On each side of a lobby robot's body shell there is an opening over the drive wheel, and this part closes it. The shell ends there in a flat upright seat. Its outer edge is an arc of 120 mm radius about a centre 140 mm above the floor; from the centre's height it runs down to the shell's lower rim, 99 mm above the floor, and leans out 2.5 mm on the way. The seat is the shell's 3 mm wall cut across: about 10 mm wide at the top, but only 4 mm behind and 3 mm in front. The part is bonded to that seat. The tyre's face turns 9 mm inboard of it. From 108 to 111 mm above the floor, the edge of an aluminium ring follows the cover's inside at 1 mm and takes kicks; the shell is lowered over that ring. Outward there are 40 mm before the robot gets too wide. People lean on it and shoes knock it; take 100 N by hand in the middle. It is in full view and must match the painted white shell. Yearly need is 400, two a robot.

A flat 3 mm ABS sheet held round a 110 mm radius would give about 4 mm under 100 N and drum at every knock. A dome is much stiffer at the same thickness, so the cover rises to 25 mm over the seat.

It is vacuum formed from ABS with a 3 mm wall, routed and painted. A forming tool is cheap enough for 400 a year, and an injection mould this size isn't. Forming suits the shape: a shallow crown with a rounded foot and no undercut. A formed sheet can't follow a sharp corner between dome and rim, so that corner has a radius of 3 mm on the cover's outer face and 6 mm on its back, which keeps the wall at 3 mm round the bend.

The outline follows the seat above, at 120 mm radius; below it has straight sides, cut off level 41 mm under the centre. They lean out with the seat, from 120 mm off the middle at the centre's height to 122.5 mm at the cut. Upright sides would end 2.5 mm short of the seat's edge at the cut, and in front that would leave less than 1 mm of the seat to bond to; these cover all 3 mm of it. Round the dome runs a flat rim, 7 mm wide along the arc and 9.5 mm at the cut, which takes the adhesive where the seat lies under it. The dome is hollow right down to the cut, so it passes over the aluminium ring as the shell is lowered, and nothing reaches inward toward the tyre.

The part in FreeCAD (millimetres):

```python
"""Wheel cover. The origin is the centre of the arc, on the seat and 140 above the floor; y points up, z out of the robot."""

import math
import FreeCAD as App
import Part
from FreeCAD import Vector

WALL = 3
SEAM = 1
SKIRT_TOP = 98
BELL_Z = SKIRT_TOP + SEAM
ARCH_Z = 140
ARCH_R = 120
ARCH_X = 203
COVER_RIM, COVER_CROWN, COVER_FOOT = 7, 228, (9, -2)  # from the edge to the full circle of the dome's foot; crown from the robot's middle, as ARCH_X is for the seat; radius and centre height of the foot
SEAT_LEAN = 2.5  # each side of the seat leans out so far from the arc's centre down to the cut
FOOT_BEND = 3  # radius between dome and rim on the outer face; on the back it is a wall more


def sin(degrees):
    return math.sin(math.radians(degrees))


def cos(degrees):
    return math.cos(math.radians(degrees))


def wire_of(line):
    """Lines (two points) and arcs (three points)."""
    return Part.Wire([(Part.LineSegment(*part) if len(part) == 2 else Part.Arc(*part)).toShape() for part in line])


def cover_dome(inset, bottom):
    """The wheel cover's dome about its own origin, z outward: round above, straight below, with a steep foot."""
    foot_r, foot_z = COVER_FOOT
    x, top = ARCH_R - COVER_RIM - foot_r, COVER_CROWN - ARCH_X
    rise = top - foot_r - foot_z
    between = (x * x + rise * rise) / (2 * rise)
    centre, join = foot_z + rise - between, math.degrees(math.asin(x / between))
    start = math.degrees(math.acos((WALL - inset - foot_z) / (foot_r - inset)))
    foot = [Vector(x + (foot_r - inset) * sin(a), 0, foot_z + (foot_r - inset) * cos(a)) for a in (start, (start + join) / 2, join)]
    crown = [foot[2]] + [Vector((between + foot_r - inset) * sin(a), 0, centre + (between + foot_r - inset) * cos(a)) for a in (join / 2, 0)]
    base = Vector(0, 0, WALL - inset)
    half = Part.Face(wire_of([foot, crown, [crown[2], base], [base, foot[0]]]))
    left = [Vector(-p.x, 0, p.z) for p in reversed(foot)]
    section = Part.Face(wire_of([foot, [foot[2], crown[2], left[0]], left, [left[2], foot[0]]]))
    dome = half.revolve(Vector(0, 0, 0), Vector(0, 0, 1), 180)
    return dome.fuse(section.extrude(Vector(0, -bottom, 0)))


cut_y = BELL_Z - ARCH_Z
right, left = Vector(ARCH_R, 0, 0), Vector(-ARCH_R, 0, 0)
low_right, low_left = Vector(ARCH_R + SEAT_LEAN, cut_y, 0), Vector(-ARCH_R - SEAT_LEAN, cut_y, 0)
seat = Part.Face(wire_of([[right, Vector(0, ARCH_R, 0), left], [left, low_left], [low_left, low_right], [low_right, right]]))

cover = seat.extrude(Vector(0, 0, WALL))
cover = cover.fuse(cover_dome(0, -cut_y))
cover = cover.cut(cover_dome(WALL, ARCH_R)).removeSplitter()
for z, r in ((WALL, FOOT_BEND), (0, FOOT_BEND + WALL)):  # the corner between dome and rim, in front and on the back
    corner = [e for e in cover.Edges if all(abs(v.Z - z) < 0.01 and abs(v.X) < ARCH_R - COVER_RIM for v in e.Vertexes)]
    cover = cover.makeFillet(r, corner)

result = cover
Part.show(result)
```
